Wheel hub for a 1.15 kg classroom robot with four driven wheels, 20,000 hubs a year. Zero is the hub's inboard end, distances outward.

The steel axle enters 10 mm deep. It is 5 mm round with two flats 3.7 mm apart. A gearbox boss, 8.5 mm wide, ends 0.7 mm inboard of zero.

The hollow rubber tyre is 55 mm across and centred at 15.75. Its two beads have a 21 mm bore when free, and their outer faces are 21.4 mm apart. Outside them the tyre opens to 28 mm. It is stretched on by hand and must not creep or walk off.

One wheel may have to pass 0.17 N m and carries about 3 N. Pupils pull the wheel outward with up to 16 N to free the drive, and it must stay on. A firm pull of about 90 N should take it off, without tools.

Two grips matter here, on the axle and on the tyre. ABS suits both, and is moulded with two slides for the seat between the flanges.

The socket follows the axle's flats with 0.05 mm of play. On its straight 5.5 mm the flats, 3.36 mm wide, press at their edges with 3 x 170 / (2 x 5.5 x 1.68²) = 16 MPa at 0.17 N m. Play alone wouldn't hold the wheel on, so four ribs at the bottom, 0.4 mm wide and 0.1 mm tight, are crushed by the axle. I estimate 90 N to pull off, well over the 16 N; it needs a test, and the socket must be held to ±0.04 mm.

The drum is 22 mm across, so the 21 mm beads grip it. Flanges of 27 mm keep them from walking off, yet pass inside the tyre's 28 mm opening.

A 1.8 mm web and six 1.4 mm spokes join the drum to the centre, which keeps the walls thin. Their roots are rounded.

The part in CadQuery (millimetres):

```python
"""Hub."""

import math
import cadquery as cq

DRAFT = 1
FINE_DRAFT = 0.6
SLOPE = math.tan(math.radians(FINE_DRAFT))
LEAD_IN = 0.3
AXLE_D = 5
AXLE_START = -12
AXLE_FLATS = 3.7
SOCKET_PLAY, CRUSH, CRUSH_W, CRUSH_L, CRUSH_RAMP = 0.05, 0.1, 0.4, 2.5, 5
HUB_Z, HUB_L, NECK_D, DRUM_D, RECESS_D, FLANGE_D, FLANGE_T, HUB_INNER = -2, 28, 9, 22, 18.6, 27, 1.5, 3.5
SOCKET_DEPTH, SOCKET_MOUTH = HUB_Z - AXLE_START, 4.5
HUB_WEB, NOSE_ROOT_D, NOSE_TIP_D, NOSE_END, SPOKES, SPOKE_T, SPOKE_END = 1.8, 7.5, 4.4, 26.2, 6, 1.4, 22.5
WEB_R, SPOKE_R, FLANGE_R = HUB_WEB / 2, SPOKE_T / 2, FLANGE_T / 2  # fillets at the roots of web, spokes and flanges
LEDGE = 0.1  # round each pocket between the spokes, where its fillets end


def at_height(z):
    return cq.Workplane("XY", origin=(0, 0, z))


def axle_section(d, flats, z):
    """A round with two flats."""
    x, y = math.sqrt(d**2 - flats**2) / 2, flats / 2
    return (
        at_height(z)
        .moveTo(-x, -y)
        .lineTo(x, -y)
        .threePointArc((d / 2, 0), (x, y))
        .lineTo(-x, y)
        .threePointArc((-d / 2, 0), (-x, -y))
        .close()
    )


def crush_ribs(d, flats, floor):
    """Four narrow ribs that grip an axle's end; they run down from the socket's floor, and end in a ramp."""
    ramp = floor - CRUSH_L
    spread = 2 * math.tan(math.radians(CRUSH_RAMP))
    crest = axle_section(d - CRUSH, flats - CRUSH, ramp).extrude(CRUSH_L)
    ramps = axle_section(d - CRUSH + spread, flats - CRUSH + spread, ramp - 1).extrude(1, taper=CRUSH_RAMP)
    return (
        block(d + 1, CRUSH_W, ramp - 1, floor)
        .union(block(CRUSH_W, flats + 1, ramp - 1, floor))
        .cut(crest)
        .cut(ramps)
    )


def block(length, width, z0, z1):
    return at_height(z0).box(length, width, z1 - z0, centered=(True, True, False))


web_top, lean = SOCKET_DEPTH + HUB_WEB, math.tan(math.radians(DRAFT))
drum = RECESS_D / 2 - (HUB_L - SPOKE_END) * lean
nose = NOSE_TIP_D / 2 + (NOSE_ROOT_D - NOSE_TIP_D) / 2 * (NOSE_END - SPOKE_END) / (NOSE_END - web_top)

outline = [
    (RECESS_D / 2, HUB_INNER),
    (FLANGE_D / 2, HUB_INNER),
    (FLANGE_D / 2, HUB_INNER + FLANGE_T),
    (DRUM_D / 2, HUB_INNER + FLANGE_T + 0.05),
    (DRUM_D / 2, HUB_L - FLANGE_T - 0.05),
    (FLANGE_D / 2, HUB_L - FLANGE_T),
    (FLANGE_D / 2, HUB_L),
    (RECESS_D / 2, HUB_L),
    (drum, SPOKE_END),
    (drum - LEDGE, SPOKE_END),
    (drum - LEDGE - (SPOKE_END - web_top) * lean, web_top),
    (NOSE_ROOT_D / 2, web_top),
    (nose + LEDGE, SPOKE_END),
    (nose, SPOKE_END),
    (NOSE_TIP_D / 2, NOSE_END),
    (0, NOSE_END),
    (0, NOSE_END - 1.6),
    (NOSE_TIP_D / 2 - 1.4, NOSE_END - 1.6),
    (AXLE_FLATS / 2 - 0.3, SOCKET_DEPTH),
    (0, SOCKET_DEPTH),
    (0, 0),
    (NECK_D / 2, 0),
    (NECK_D / 2 + 0.15, SOCKET_DEPTH),
    (RECESS_D / 2 - 0.15, SOCKET_DEPTH),
]
web_corners = cq.selectors.BoxSelector((AXLE_D / 2, SOCKET_DEPTH - 0.1, -1), (DRUM_D / 2 - 0.1, web_top + 0.1, 1))
flange_roots = cq.selectors.BoxSelector((DRUM_D / 2 - 0.01, 0, -1), (DRUM_D / 2 + 0.01, HUB_L, 1))
section = (
    cq.Sketch()
    .polygon([*outline, outline[0]])
    .vertices(web_corners)
    .fillet(WEB_R)
    .reset()
    .vertices(flange_roots)
    .fillet(FLANGE_R)
    .reset()
)
hub = cq.Workplane("XZ").placeSketch(section).revolve(360, (0, 0, 0), (0, 1, 0))

spokes = (
    at_height(web_top)
    .polarArray((RECESS_D + NOSE_TIP_D) / 4 + 0.25, 0, 360, SPOKES)
    .rect((RECESS_D - NOSE_TIP_D) / 2 + 0.5, SPOKE_T)
    .extrude(SPOKE_END - web_top, taper=FINE_DRAFT)
)
hub = hub.union(spokes)
flanks = hub.faces("%PLANE").filter(lambda f: abs(f.normalAt().z) < 0.5)
hub = flanks.edges().filter(lambda e: e.Center().z < SPOKE_END - 0.01).fillet(SPOKE_R)

# Socket for the axle's flats, and its tapered mouth
for play, depth, draft in ((SOCKET_PLAY, SOCKET_DEPTH, 0), (SOCKET_PLAY + 2 * SOCKET_MOUTH * SLOPE, SOCKET_MOUTH, FINE_DRAFT)):
    hub = hub.cut(axle_section(AXLE_D + play, AXLE_FLATS + play, 0).extrude(depth, taper=draft))
hub = hub.union(crush_ribs(AXLE_D, AXLE_FLATS, SOCKET_DEPTH))

# Chamfer at the socket's mouth
hub = hub.cut(at_height(0).circle(AXLE_D / 2 + LEAD_IN).extrude(2 * LEAD_IN, taper=45))

result = hub
```
